This shaft carries a servo motor's rotor, brake hub and encoder magnet. Stations in mm from the mounting face, positive into the motor.
- Coupling: 22 h6, end at -57; key 6 x 6 x 40 centred at -35; M6 thread, 22 deep.
- Seal: 28 mm, -1.5 to 4.5, pushed on from the front.
- Front bearing: bore 30, 8 to 24, from the front, locked by a 30 x 1.5 circlip.
- Rotor core with end rings: bore 32, 31 to 97, pressed on from the rear. Its driving tongue, 4.9 wide and 2 high, is on top, from 34 to 94.
- Rear bearing: bore 20, 110 to 124.
- Brake hub: bore 17, 148 to 161.9; key 5 x 5 x 12, 17 x 1 circlip.
- Magnet holder at 166: 8 mm pilot, 3 deep, and M6 stud.
- Loads: 686 N radial at -35, 343 N axial, 28.65 N m; 3000 rpm.
- 10,000 a year.

Everything is round and steps down from one collar, so the shaft is turned from C45 bar. C45 also takes the induction hardening that the seal track needs. Seats are ground.

The collar, 36 mm across from 24 to 31, stops the front bearing on one side and the rotor on the other. From there the steps fall both ways, so each piece slides freely to its own seat.

The output keyway leaves about an 18.5 mm round. At its inner end bending is 686 x 20 / 622 = 22 MPa, and peak torque gives about 23 MPa. Both are low for C45.

The seal climbs a 25° cone from 25.5 to 28 mm, which protects its lips. The rotor's keyway is 5 mm wide and runs out over a 26 mm neck, so the tongue enters from the rear. Between rear bearing and brake hub the shaft is relieved to 19.5 mm. The rotor seat is 32.05 mm, a press fit.

CAD program (build123d, mm):

```python
"""Shaft."""

import math
from build123d import *

OUT_D, OUT_L, OUT_FIT, OUT_CHAMFER = 22, 57, 0.01, 0.8
OUT_KEY, OUT_KEY_L, OUT_KEY_Z, OUT_KEYWAY = 6, 40, -35, 3.5
END_THREAD, END_THREAD_L, END_SINK = 6, 22, 8
LEAD_IN = 0.5
PITCH = {3: 0.5, 4: 0.7, 5: 0.8, 6: 1}
FRONT_BEARING, FRONT_BEARING_Z = (30, 62, 16), 8  # 6206
REAR_BEARING = (20, 47, 14)
REAR_BEARING_Z = 110
SEAL_D = 28
SEAL_LEAD_D, SEAL_LEAD_ANGLE = 25.5, 25  # the shaft's lead-in, DIN 3760
FRONT_CLIP = dict(groove=28.6, t=1.5, slot=1.6, lug=5, b=3.5, hole=2, wide=4, gap=4.2)  # DIN 471, 30 x 1.5
HUB_CLIP = dict(groove=16.2, t=1, slot=1.1, lug=3.8, b=2.3, hole=1.7, wide=3.4, gap=3.4)  # DIN 471, 17 x 1
BEARING_FIT = 0.01
PRESS_FIT = 0.05
LIGHT_FIT = 0.02
SHEET_T, SHEETS, STACK_Z = 0.5, 120, 34
STACK_L = SHEETS * SHEET_T
CORE_BORE = 32
TONGUE_W = 5
TONGUE_H = 2
BALANCE_T = 3
STEP_Z, SEAT_Z, COLLAR_D, CORE_END_Z, NECK_D, FREE_D = -5, 4.8, 36, 99, 26, 19.5
HUB_SEAT_D, HUB_FIT, SHAFT_END_Z, TIP_PILOT_D, TIP_PILOT_L, TIP_THREAD_L = 17, 0.03, 166, 8, 3, 10
BRAKE_HUB_Z = 148
BRAKE_HUB_L = 13.9
HUB_KEY = 5
HUB_KEY_L = 12
HUB_KEYWAY = 3
HUB_CLIP_PLAY = 0.1


def lean(height, draft):
    """How far a drafted wall leans over its height."""
    return height * math.tan(math.radians(draft))


def on_top(y, z):
    """A face that looks up, at that height and station; its own y points to the front."""
    return Plane((0, y, z), x_dir=(1, 0, 0), z_dir=(0, 1, 0))


def outline(points, plane=Plane.XY):
    """A polygon; a third number rounds that corner."""
    with BuildSketch() as sketch:
        with BuildLine():
            Polyline(*[p[:2] for p in points], close=True)
        make_face()
        for x, y, radius in (p for p in points if len(p) == 3):
            fillet(sketch.vertices().sort_by_distance((x, y, 0))[0], radius)
    return plane * sketch.sketch


def section(points):
    """Half a section of (radius, z) points, to revolve about z."""
    return outline(points, Plane.XZ)


def tube(outside, bore, start, end, edge=0):
    """The section of a plain ring, with chamfers of that size."""
    r, big = bore / 2, outside / 2
    if not edge:
        return section([(r, start), (big, start), (big, end), (r, end)])
    return section([(r, start + edge), (r + edge, start), (big - edge, start), (big, start + edge), (big, end - edge), (big - edge, end), (r + edge, end), (r, end - edge)])


def tapped(d, depth):
    """A blind thread below z = 0, with three pitches of drilled hole and the drill's point under it."""
    core, drilled = (d - PITCH[d]) / 2, depth + 3 * PITCH[d]
    return revolve(section([(0, 0), (d / 2, 0), (d / 2, -depth), (core, -depth), (core, -drilled), (0, -drilled - lean(core, 20))]), Axis.Z, mode=Mode.PRIVATE)


def shaft_steps():
    """Each step from the drive end: diameter, where it ends, and whether it is ground."""
    return [(OUT_D - OUT_FIT, STEP_Z, True), (SEAL_D, SEAT_Z, True), (FRONT_BEARING[0] + BEARING_FIT, FRONT_BEARING_Z + FRONT_BEARING[2], True),
            (COLLAR_D, STACK_Z - BALANCE_T, False), (CORE_BORE + PRESS_FIT, CORE_END_Z, True), (NECK_D, REAR_BEARING_Z, False),
            (REAR_BEARING[0] + BEARING_FIT, REAR_BEARING_Z + REAR_BEARING[2] + 1, True), (FREE_D, BRAKE_HUB_Z, False), (HUB_SEAT_D + HUB_FIT, SHAFT_END_Z, True)]


def shaft_outside(stock=0):
    """The shaft's outside with a lead-in on each step, and that much left on what is ground."""
    steps = [(d / 2 + stock * ground, end) for d, end, ground in shaft_steps()]
    points = [(steps[0][0] - OUT_CHAMFER - stock, -OUT_L), (steps[0][0], OUT_CHAMFER + stock - OUT_L)]
    for (r, z), (after, _), (_, _, before_ground), (_, _, after_ground) in zip(steps, steps[1:], shaft_steps(), shaft_steps()[1:]):
        if z == STEP_Z:
            points += [(r, z), (SEAL_LEAD_D / 2, z), (after, z + lean(after - SEAL_LEAD_D / 2, 90 - SEAL_LEAD_ANGLE))]
        elif after > r:
            edge = LEAD_IN + stock * after_ground
            points += [(r, z), (after - edge, z), (after, z + edge)]
        else:
            edge = min(LEAD_IN + stock * before_ground, r - after)
            points += [(r, z - edge), (r - edge, z), (after, z)][:3 if edge < r - after else 2]
    return points + [(steps[-1][0], SHAFT_END_Z - LEAD_IN - stock), (steps[-1][0] - LEAD_IN - stock, SHAFT_END_Z)]


FRONT_GROOVE_Z, HUB_GROOVE_Z = FRONT_BEARING_Z - FRONT_CLIP["slot"], BRAKE_HUB_Z + BRAKE_HUB_L + HUB_CLIP_PLAY
KEYWAYS = [(OUT_KEY - LIGHT_FIT, OUT_KEY_L, OUT_KEY_Z, OUT_D / 2 - OUT_KEYWAY),
           (TONGUE_W, STACK_L + 16, STACK_Z + STACK_L / 2 + 5.5, CORE_BORE / 2 - TONGUE_H - 0.5),
           (HUB_KEY - LIGHT_FIT, HUB_KEY_L, (BRAKE_HUB_Z + HUB_GROOVE_Z) / 2, HUB_SEAT_D / 2 - HUB_KEYWAY)]

front, rear = tapped(END_THREAD, END_THREAD_L), tapped(END_THREAD, TIP_PILOT_L + TIP_THREAD_L + 2)
with BuildPart() as shaft:
    revolve(section([(0, -OUT_L), *shaft_outside(), (0, SHAFT_END_Z)]), Axis.Z)
    for clip, z in ((FRONT_CLIP, FRONT_GROOVE_Z), (HUB_CLIP, HUB_GROOVE_Z)):
        revolve(tube(COLLAR_D, clip["groove"], z, z + clip["slot"]), Axis.Z, mode=Mode.SUBTRACT)
    for width, length, z, floor in KEYWAYS:
        with BuildSketch(on_top(floor, z)):
            SlotOverall(length, width, rotation=90)
        extrude(amount=5, mode=Mode.SUBTRACT)
    with Locations(Plane((0, 0, -OUT_L), z_dir=(0, 0, -1))):
        add(front, mode=Mode.SUBTRACT)
        CounterSinkHole(END_THREAD / 2, END_SINK / 2, 2, 90)
    with Locations((0, 0, SHAFT_END_Z)):
        add(rear, mode=Mode.SUBTRACT)
        CounterSinkHole(TIP_PILOT_D / 2, TIP_PILOT_D / 2 + LEAD_IN, TIP_PILOT_L + LEAD_IN, 90)

result = shaft.part
```
